Design the brace that ties a suspension lug to the battery tub under a mobile robot's chassis plate. The lug holds the inner end of a pivot for a rocking wheel arm.

- Heights are measured down from the plate's underside, widths from the robot's centre line.
- The tub's flat outer wall is at 95 mm. It runs down to 100 mm, where its bottom bend begins.
- The lug's inner face is at 173 mm. The lug is 36 mm wide along the robot, with its pivot axis 46 mm down.
- Tub, lug and plate are steel; tub and lug are each welded to the plate along their top corners.
- Load from the lug: up to 2,200 N up or down, and 320 N sideways when the robot turns.
- Indoor floors, occasionally wet.
- Two per robot, 200 a year.

The load has to cross 78 mm from lug to tub, mostly as shear. A flat plate standing on edge in the pivot's plane does this directly, so I cut it by laser from 6 mm S235 and weld it to plate, tub and lug.

It is 28 mm high at the lug and 98 mm high at the tub. The deep end spreads the load over the tub's wall and stops 2 mm above the bend, so that the weld lies on flat metal. The shallow end stays 18 mm above the pivot axis.

Both top corners are cut off by 6 mm to clear the welds that already run there. That leaves 22 mm of height at the lug's top corner, and 2,200 N / (22 x 6) gives 17 MPa of shear. The slanted lower edge leaves out metal that would carry little.

The part in build123d (millimetres):

```python
"""Pivot web. It carries the inner lug's load to the battery tub. Drawn with the height above the floor along y; the chassis plate's underside is at y = 156."""

import math
from build123d import *

PLATE_Z = 156
TUB_W = 190
CLEARANCE = 50
SWING_Y = 192
SWING_T = 20
INNER_LUG_T = 8
WEB_T = 6
SHIM, END_PLAY = (20, 1), 0.2  # the two shim rings beside a swing arm are picked, from 0.5 to 1.5, to suit the welded fork
LUG_GAP = SWING_T + 2 * SHIM[1] + END_PLAY


def sides(points):
    """The lines and arcs of a closed outline, as (start, end, radius); the radius is + to the left. A third number on a point rounds (+) or chamfers (-) that corner."""
    cuts = []
    for before, here, after in zip([points[-1], *points], points, [*points[1:], points[0]]):
        p, size = Vector(here[:2]), here[2] if len(here) > 2 else 0
        a, b = (Vector(before[:2]) - p).normalized(), (Vector(after[:2]) - p).normalized()
        reach = size / math.tan(math.radians(a.get_angle(b)) / 2) if size > 0 else -size
        cuts.append((p + a * reach, p + b * reach, math.copysign(size, b.cross(a).Z) if size > 0 else 0))
    chain = [s for cut, following in zip(cuts, [*cuts[1:], cuts[0]]) for s in (cut, (cut[1], following[0], 0))]
    return [s for s in chain if (s[1] - s[0]).length > 1e-6]


def sketch(points, plane=Plane.XY):
    with BuildSketch(plane) as face:
        with BuildLine():
            for a, b, radius in sides(points):
                RadiusArc(a, b, -radius) if radius else Line(a, b)
        make_face()
    return face.sketch


def pad(points, low, high, plane=Plane.XY, mode=Mode.ADD):
    extrude(sketch(points, plane.offset(low)), amount=high - low, dir=plane.z_dir, mode=mode)


lug = SWING_Y - LUG_GAP / 2 - INNER_LUG_T
with BuildPart() as web:
    pad([(TUB_W / 2, PLATE_Z, -6), (TUB_W / 2, CLEARANCE + 8), (TUB_W / 2 + 10, CLEARANCE + 8), (lug, PLATE_Z - 28), (lug, PLATE_Z, -6)], -WEB_T / 2, WEB_T / 2)

result = web.part
```
